Please design the cover for the service opening in the front of the robot's base. A technician takes it off to change the encoder battery while the robot stays bolted down.

Heights are from the foot's underside, widths from the middle plane. The opening is 72 mm wide, from 48 to 146 mm high. Round it lies a flat milled face, about 117 mm wide at height 20 and narrowing to 107 mm at 172. The foot's top is at 20 mm. Ten M3 threads are ready at (±25, 154), (±44, 138), (±44, 98), (±44, 58) and (±25, 40). A 1 mm rubber gasket goes between and should be squeezed to 0.85 mm.

Dust and oil mist must stay out. The cover carries no load, but any metal that can be touched must be earthed through the base. Volume: 800 a year.

A flat lid with ten given screws needs no forming, so it is laser-cut from 2 mm DC01 steel, tumbled to take off the burr and powder coated.

The outline follows the tapering face: 114 mm wide at the bottom, 105 mm at the top, from 22 to 169 mm high. That clears the foot by 2 mm. Beside the opening it leaves about 18 mm for the gasket, and more above and below. The corners are rounded with 3 mm at the bottom and 5 mm at the top.

Screws stand 40 mm apart along the sides and 50 mm across top and bottom. Two millimetres of steel is stiff enough to press the thin gasket between them without a folded rim.

The holes are 3.4 mm for M3. The rubber insulates the plate from the base, so the screw seats are masked before coating and the screws themselves make the earth connection.

The model, in FreeCAD:

```python
"""Front plate. The seats of its screws are masked, so that they earth it to the base."""

import FreeCAD as App
import Part
from FreeCAD import Vector

FOOT_TOP = 20
FRONT_TOP = 171

CLEAR = {3: 3.4, 4: 4.5, 5: 5.5, 6: 6.6, 8: 9, 10: 11}

SHEET = 2
FRONT_TAPS = [(side * y, z) for y, z in ((25, 154), (44, 138), (44, 98), (44, 58), (25, 40)) for side in (1, -1)]


def flat(outline, thick, *groups):
    """A plate with groups of round holes (diameter, places)."""
    points = [Vector(x, y, 0) for x, y, r in outline]
    plate = Part.Face(Part.makePolygon([*points, points[0]])).extrude(Vector(0, 0, thick))
    for x, y, r in outline:
        middle = Vector(x, y, thick / 2)
        plate = plate.makeFillet(r, [e for e in plate.Edges if e.CenterOfMass.distanceToPoint(middle) < 0.01])
    for d, places in groups:
        plate = plate.cut([Part.makeCylinder(d / 2, thick + 2, Vector(x, y, -1)) for x, y in places])
    return plate


# Corners (x, y, radius)
FRONT_OUTLINE = [(57, FOOT_TOP + 2, 3), (52.5, FRONT_TOP - 2, 5), (-52.5, FRONT_TOP - 2, 5), (-57, FOOT_TOP + 2, 3)]

result = flat(FRONT_OUTLINE, SHEET, (CLEAR[3], FRONT_TAPS))
Part.show(result)
```
